- Closes a drilling head's gear case, holds the shafts' upper bearings and carries the motor.
- Positions x, y in mm from the spindle's axis; heights from the gasketed joint.
- Case rim: x -82 to 262, y -160 to 260, walls 12 thick.
- Bearings from height 38 up: 6008 at 0, 0; 6009 at 118, 130; 6204 at 140.7, 57.5 and at 85, 0. Outer rings slide in and float. Side load up to 2.5 kN each.
- Motor IEC 100 B5, 32 kg, at 118, 130, seated at height 60: spigot 180, four M12 on a 215 circle.
- The spindle, 28 across, passes up through 0, 0 into a guard: three M5 on an 82 circle.
- Fork rods, 14 across, end at height 53, at 212, 130 and 212, -25. The second one's fork rises to 43.5, in front of y -13.
- The whole head, 280 kg, is lifted by this part. Oil inside. 300 a year.

Four bearings and a motor have to keep their places over the gears below, so the lid is a stiff iron casting with all its seats bored on the mill. A core leaves the roof 14 mm thick, and 21 mm where bearings and motor screws need depth. Beside the rising fork this thick pad ends at y -6, clear of it.

Two 6 mm dowels set the lid to the case, and six M8 screws close it. The bearing seats are 0.01 mm over size with chamfered mouths, so all the shafts can enter as the lid comes down. A 6204 stands 1 mm out of its seat and the chamfer takes 1.5 mm, so 11.5 mm of its width bear. At 2.5 kN it presses the seat with only 2,500 / (47 x 11.5) = 4.6 N/mm².

The motor's spigot recess reaches over one 6204 and leaves 2.6 mm of iron above it. That is enough, as spur gears do not push along their shafts. A 56 mm hole passes the spindle. Two M12 threads where the roof is 21 mm thick take eye bolts, and an M16 thread takes the oil filler.

The model, in CadQuery:

```python
"""Head lid. z runs up from the head's underside, so the gasketed joint lies at z = 660."""

from math import acos, atan2, cos, degrees, dist, radians, sin
import cadquery as cq


def polar(r, angle):
    return r * cos(radians(angle)), r * sin(radians(angle))


def heading(a, b):
    return degrees(atan2(b[1] - a[1], b[0] - a[0]))


def shaft_between(a, from_a, b, from_b, side):
    """Where a shaft stands that keeps its centre distances to the shafts a and b."""
    span = dist(a, b)
    x, y = polar(from_a, heading(a, b) + side * degrees(acos((from_a**2 + span**2 - from_b**2) / (2 * from_a * span))))
    return a[0] + x, a[1] + y


SLIP = 0.03
EASY, END_FLOAT, LEAD_IN = 0.01, 0.4, 1.5  # H7 seats that a bearing slides into: their play, their spare depth, their chamfer
DRAFT, PRINT = 1, 40  # castings: degrees; how far a core stands out
FOOT_R = 4
CORE_R = 6
PITCH = {5: 0.8, 12: 1.75}
CLEAR = {8: 9}
COUNTERBORE = {8: 15}
BEARING = {"6008": (40, 68, 15), "6009": (45, 75, 16), "6204": (20, 47, 14)}
PORT = 16
SPOT = 2
DOWEL, DOWEL_L = 6, 24  # ISO 2338
MOTOR_THICK, MOTOR_CIRCLE, MOTOR_SPIGOT, MOTOR_SPIGOT_H = 14, 215, 180, 4  # IEC 100 B5
SPIGOT_PLAY = 0.15
HEAD_LEFT = -82
HEAD_RIGHT = 262
HEAD_FRONT = -160
HEAD_H = 660
HEAD_TOP = 720
HEAD_EDGE = 8
LID_EDGE = 4
CASE_BACK = 260
HEAD_WALL = 12
CEILING = 698
LID_UNDER = 706
BARREL_D = 104
RANGE_BOSS = 72
MOTOR_PAD = 306
LID_SCREW, LID_SCREW_L, LID_SCREW_SUNK = 8, 65, 9
LID_SCREWS = [(x, y) for x in (HEAD_LEFT + 14, HEAD_RIGHT - 14) for y in (HEAD_FRONT + 14, 75, CASE_BACK - 14)]
LID_DOWELS = [(HEAD_LEFT + HEAD_WALL / 2, -60), (HEAD_RIGHT - HEAD_WALL / 2, 160)]
LID_EYE, LID_EYES, LID_EYE_PAD = 12, [(205, -95), (-30, 130)], 40  # for eye bolts; set screws close them
MOTOR_PAD_FLAT = -6  # the range fork rises in front of it
GUARD_FLANGE = 5
TAIL_HOLE = 56
GUARD_SCREW, GUARD_SCREW_L, GUARD_CIRCLE = 5, 12, 82
OIL_PLUG = (-35, 205)
SPEED_MODULE, SPEED_PAIRS, RANGE_PAIRS = 2, ((30, 46), (42, 34), (21, 55)), ((50, 30), (20, 60))
FINAL_MODULE = 2.5
FINAL_PAIR = (20, 48)
INPUT_XY, RANGE_XY = (118, 130), (FINAL_MODULE * sum(FINAL_PAIR) / 2, 0)
LAY_XY = shaft_between(INPUT_XY, SPEED_MODULE * sum(SPEED_PAIRS[0]) / 2, RANGE_XY, SPEED_MODULE * sum(RANGE_PAIRS[0]) / 2, 1)
CASE_SEATS = [("6008", (0, 0)), ("6009", INPUT_XY), ("6204", LAY_XY), ("6204", RANGE_XY)]  # in the lid, axis
MOTOR_SCREW, MOTOR_SCREW_L = 12, 35
ROD_D = 14
FORKS = [(212, INPUT_XY[1]), (212, -25)]
ROD_END = LID_UNDER + 7

MIDDLE = ((HEAD_LEFT + HEAD_RIGHT) / 2, (HEAD_FRONT + CASE_BACK) / 2)
WIDTH, DEPTH = HEAD_RIGHT - HEAD_LEFT, CASE_BACK - HEAD_FRONT


def bore(d, z0, z1, *places):
    """A cylinder from z0 to z1 at each place."""
    return cq.Workplane("XY", origin=(0, 0, z0)).pushPoints(places).circle(d / 2).extrude(z1 - z0)


def lead_in(d, at, z, size=LEAD_IN):
    """The chamfer at the mouth of a seat that opens downwards."""
    return cq.Solid.makeCone(d / 2 + size, d / 2, size, cq.Vector(at[0], at[1], z))


def case_plan():
    """The gear case inside its walls, with a boss for each screw of the lid"""
    return (
        cq.Sketch()
        .push([MIDDLE])
        .rect(WIDTH - 2 * HEAD_WALL, DEPTH - 2 * HEAD_WALL)
        .reset()
        .push(LID_SCREWS)
        .circle(12, mode="s")
        .reset()
    )


def head_lid_skin():
    outline = cq.Sketch().rect(WIDTH, DEPTH).vertices().fillet(HEAD_EDGE).reset()
    return (
        cq.Workplane("XY", origin=(*MIDDLE, HEAD_H))
        .placeSketch(outline)
        .extrude(HEAD_TOP - HEAD_H, taper=DRAFT)
        .faces(">Z")
        .edges()
        .fillet(LID_EDGE)
    )


def head_lid_room():
    """The core, which leaves the pad that takes the bearings"""
    room = (
        cq.Workplane("XY", origin=(0, 0, HEAD_H - PRINT))
        .placeSketch(case_plan().clean().vertices().fillet(CORE_R).reset())
        .extrude(CEILING + 1 - HEAD_H + PRINT)
        .faces(">Z")
        .edges()
        .fillet(FOOT_R)
    )

    motor_pad = (
        cq.Sketch()
        .push([INPUT_XY])
        .circle(MOTOR_PAD / 2)
        .reset()
        .push([(MIDDLE[0], (HEAD_FRONT + MOTOR_PAD_FLAT) / 2)])
        .rect(WIDTH, MOTOR_PAD_FLAT - HEAD_FRONT, mode="s")
        .reset()
    )
    plan = (
        case_plan()
        .face(motor_pad, mode="s")
        # the pad fills the back right corner
        .push([((INPUT_XY[0] + HEAD_RIGHT) / 2, (INPUT_XY[1] + CASE_BACK) / 2)])
        .rect(HEAD_RIGHT - INPUT_XY[0], CASE_BACK - INPUT_XY[1], mode="s")
        .reset()
        .push([(0, 0)])
        .circle(BARREL_D / 2, mode="s")
        .reset()
        .push([RANGE_XY])
        .circle(RANGE_BOSS / 2, mode="s")
        .reset()
        .push(LID_EYES[1:])
        .circle(LID_EYE_PAD / 2, mode="s")
        .reset()
        .clean()
        .vertices()
        .fillet(CORE_R)
        .reset()
        # the front eye's pad stands free of the others
        .push(LID_EYES[:1])
        .circle(LID_EYE_PAD / 2, mode="s")
        .reset()
    )
    upper = (
        cq.Workplane("XY", origin=(0, 0, HEAD_H))
        .placeSketch(plan)
        .extrude(LID_UNDER - HEAD_H)
        .faces(">Z")
        .edges()
        .fillet(FOOT_R)
    )
    return room.union(upper)


part = head_lid_skin().cut(head_lid_room())

# motor spigot and input bearing
recess = HEAD_TOP - MOTOR_SPIGOT_H - 0.5
part = part.cut(bore(BEARING["6009"][1] + EASY, CEILING, recess, INPUT_XY))
part = part.cut(bore(MOTOR_SPIGOT + SPIGOT_PLAY, recess, HEAD_TOP, INPUT_XY))

# spindle bearing and tail hole
_, outside, width = BEARING["6008"]
part = part.cut(bore(outside + EASY, CEILING, CEILING + width + END_FLOAT, (0, 0)))
part = part.cut(bore(TAIL_HOLE, CEILING, HEAD_TOP, (0, 0)))

# lay and range shaft bearings, relieved so that only the outer ring bears
_, outside, width = BEARING["6204"]
seat_end = CEILING + END_FLOAT + width
part = part.cut(bore(outside + EASY, CEILING, seat_end, LAY_XY, RANGE_XY))
part = part.cut(bore(outside - 6, CEILING, seat_end + 0.5, LAY_XY, RANGE_XY))

for number, at in CASE_SEATS:
    part = part.cut(lead_in(BEARING[number][1] + EASY, at, CEILING + 1))

# fork rods
part = part.cut(bore(ROD_D, LID_UNDER, ROD_END + END_FLOAT, *FORKS))
part = part.cut(bore(2 * ROD_D, CEILING, LID_UNDER + SPOT, *FORKS))
for fork in FORKS:
    part = part.cut(lead_in(ROD_D, fork, LID_UNDER + SPOT, 1))

# eye bolts, oil plug and dowels
part = part.cut(bore(LID_EYE, CEILING, HEAD_TOP, *LID_EYES))
part = part.cut(bore(PORT, LID_UNDER, HEAD_TOP, OIL_PLUG))
part = part.cut(bore(DOWEL + SLIP, HEAD_H, HEAD_H + DOWEL_L / 2 + 4, *LID_DOWELS))

# lid screws, with their heads sunk
head_seat = HEAD_TOP - LID_SCREW_SUNK
part = part.cut(bore(CLEAR[LID_SCREW], head_seat - LID_SCREW_L, head_seat, *LID_SCREWS))
part = part.cut(bore(COUNTERBORE[LID_SCREW], head_seat, HEAD_TOP, *LID_SCREWS))

# threads, three pitches deeper than the tips of their screws
motor_threads = (
    cq.Workplane("XY", origin=(*INPUT_XY, HEAD_TOP + MOTOR_THICK))
    .polarArray(MOTOR_CIRCLE / 2, 45, 360, 4)
    .circle(MOTOR_SCREW / 2)
    .extrude(-MOTOR_SCREW_L - 3 * PITCH[MOTOR_SCREW])
)
guard_threads = (
    cq.Workplane("XY", origin=(0, 0, HEAD_TOP + GUARD_FLANGE))
    .polarArray(GUARD_CIRCLE / 2, 110, 360, 3)
    .circle(GUARD_SCREW / 2)
    .extrude(-GUARD_SCREW_L - 3 * PITCH[GUARD_SCREW])
)
part = part.cut(motor_threads).cut(guard_threads)

result = part
```
